This beam does two jobs in a small school robot: two are chassis rails and two are feeler arms that touch walls. One part must do both. We need 12,000 a year.

Measure from the middle of its length. Upright 3/16-24 screws (4.76 mm) pass at ±10, ±30, ±50 and ±70 mm, and level ones, square to them, at 0, ±20, ±40 and ±60. Neighbours bear on all four long faces, which lie 10 mm apart.

As an arm, it turns on a 6 mm sleeve at −50 and carries a link on another at −70. A roller at +70 takes knocks of 10 N sideways. The sleeves' bearing load reaches about 100 N. It is used indoors and dry, and pupils tighten the screws hard. Our moulds may have two side slides at most.

At 12,000 a year I mould it in ABS, 150 mm long, which leaves 5 mm beyond the centres of the end holes. The upright holes come from core pins and the level ones from two slides. Screw holes are 5 mm and the two sleeve bores 6.2 mm. A rail simply has two loose holes, and that saves a second tool.

A solid 10 mm bar would sink and cool slowly. I core it from below between the holes with pockets 2 mm long, 6.4 wide and 8 deep, leaving walls of about 1.4 to 2 mm. Beside the larger bores the pockets shrink to 1.4 mm and move 0.35 mm away, or the wall there would drop below 1 mm.

The knock bends the arm most at the level hole at −40, 110 mm from the roller. Two bands of 2.5 × 10 mm remain: 1,100 × 5 / 417 = 13 MPa, about a third of the strength of ABS.

The model, in CadQuery:

```python
"""Long beam. As an antenna it turns on its second hole and carries the link in its first."""

import math
import cadquery as cq

PITCH = 20  # from hole to hole along one face of a beam; the holes of the next face lie halfway between
BEAM = 10  # square section
HOLE = 5  # clearance for the kit's 3/16-24 screws
LONG_BEAM = 150
BEAM_EDGE = 0.6
POCKET_L, POCKET_W, POCKET_DEEP = 2, 6.4, 8  # cored from below between the holes
THIN_POCKET_L, THIN_POCKET_SHIFT = 1.4, 0.35  # beside a pivot's bore
DRAFT, RIB_DRAFT = 1, 0.5
ROOT = 0.5  # inside corners of mouldings
PIVOT_BORE = 6.2
FACE = BEAM / 2


def slope(height, angle=DRAFT):
    return height * math.tan(math.radians(angle))


def row(count, step=PITCH):
    """Evenly spaced places, centred on 0."""
    return [(k - (count - 1) / 2) * step for k in range(count)]


def core_pin(d, depth):
    """A moulded hole from z = 0 up to depth, with draft; d is its narrow end."""
    return cq.Workplane(obj=cq.Solid.makeCone(d / 2 + slope(depth, RIB_DRAFT), d / 2, depth))


def beam_blank(length):
    bottom = length / 2
    top = bottom - slope(BEAM)
    return (
        cq.Workplane("XZ")
        .polyline([(-bottom, -FACE), (bottom, -FACE), (top, FACE), (-top, FACE)])
        .close()
        .extrude(FACE, both=True)
        .edges("|X")
        .fillet(BEAM_EDGE)
    )


def beam_pocket(length):
    return (
        cq.Workplane("XY")
        .rect(length, POCKET_W)
        .extrude(POCKET_DEEP, taper=RIB_DRAFT)
        .edges("not <Z")
        .fillet(ROOT)
    )


length = LONG_BEAM
upright_holes = row(8)
side_holes = row(7)
bores = row(8)[:2]

part = beam_blank(length)
for x in upright_holes:
    pin = core_pin(PIVOT_BORE if x in bores else HOLE, BEAM)
    part = part.cut(pin.translate((x, 0, -FACE)))

part = part.cut(
    cq.Workplane("XZ")
    .pushPoints([(x, 0) for x in side_holes])
    .circle(HOLE / 2)
    .extrude(BEAM, both=True)
)

for x in row(len(upright_holes) + len(side_holes) - 1, PITCH / 2):
    shift = sum(math.copysign(THIN_POCKET_SHIFT, x - bore) for bore in bores if abs(x - bore) < PITCH / 2)
    pocket = beam_pocket(THIN_POCKET_L if shift else POCKET_L)
    part = part.cut(pocket.translate((x + shift, 0, -FACE)))

result = part
```
